- A steel plate with four air throttles closes a window in the side of a robot's forearm. This piece keeps coolant out between plate and casting.
- Datum: centre of the window, x along the arm.
- Window: 112 × 24 mm with 6 mm corner radii. The throttles' nuts stand in it, against the plate's back.
- Plate: from x = -72 to 76, ±27 mm high. The casting is flat under all of it.
- Four M4 screws at x = -60.5 and 63.5, ±20 mm high. Each carries a 9 × 1 mm washer that sets the gap.
- The plate is thin and must not bow between its screws.
- It comes off when valves are serviced.
- Quantity: 300 a year.

A thin plate on four widely spaced screws calls for a seal that pushes back gently. Soft closed-cell foam does that: 1.5 mm thick, it closes to the 1 mm that the washers set.

The piece has the plate's full outline, 148 × 54 mm, and the casting's window as its opening. The land is then 15 mm wide along the top and bottom and at least 16 mm at the ends. Cutting the opening to the window's size also keeps foam out from under the throttles' nuts, which must clamp on bare plate.

Four 8 mm holes take the washers. The nearest outer edge is 3 mm away, and at least 7.5 mm of foam separates each hole from the window. The sheet is self-adhesive and sticks to the plate, so plate and seal come away together. So do the washers: at 9 mm or a little under, they would lie loose in 9 mm holes and could drop out, but at 8 mm the foam grips even the smallest washers, of 8.64 mm. Holes of 8.5 mm would leave those only 0.14 mm of grip, which a cut in soft foam can't be trusted to hold. It is laser-cut flat.

CAD program (OpenSCAD, mm):

```openscad
// Service gasket. The window's centre is at x = 194, y = 281; the face at z = 0 lies on the casting.

$fn = 96;

FOAM = 1.5;  // the gaskets are squeezed to the thickness of the washers that lie in them
LIMITER = 9;
GRIP = 1;  // the washers' holes are cut that much smaller, so that the foam holds them
SERVICE_X = [122, 270];
SERVICE_Z = [254, 308];
SERVICE_SCREWS = [62, 20];
CONTROL_X = 194;
WINDOW = [112, 24];

function corners(dx, dy, x = 0, y = 0) =
    [for (i = [-1, 1], j = [-1, 1]) [x + i * dx, y + j * dy]];

// r rounds all the corners.
module rectangle(x0, x1, y0, y1, r) {
    offset(r = r) offset(delta = -r)
        translate([x0, y0]) square([x1 - x0, y1 - y0]);
}

SERVICE_MIDDLE = (SERVICE_Z[0] + SERVICE_Z[1]) / 2;
SERVICE_POINTS = corners(SERVICE_SCREWS[0], SERVICE_SCREWS[1], CONTROL_X + 1.5, SERVICE_MIDDLE);

module fore_window() {
    rectangle(CONTROL_X - WINDOW[0] / 2, CONTROL_X + WINDOW[0] / 2,
              SERVICE_MIDDLE - WINDOW[1] / 2, SERVICE_MIDDLE + WINDOW[1] / 2, 6);
}

linear_extrude(height = FOAM)
    difference() {
        rectangle(SERVICE_X[0], SERVICE_X[1], SERVICE_Z[0], SERVICE_Z[1], 2);
        fore_window();
        for (p = SERVICE_POINTS)
            translate(p) circle(d = LIMITER - GRIP);
    }
```
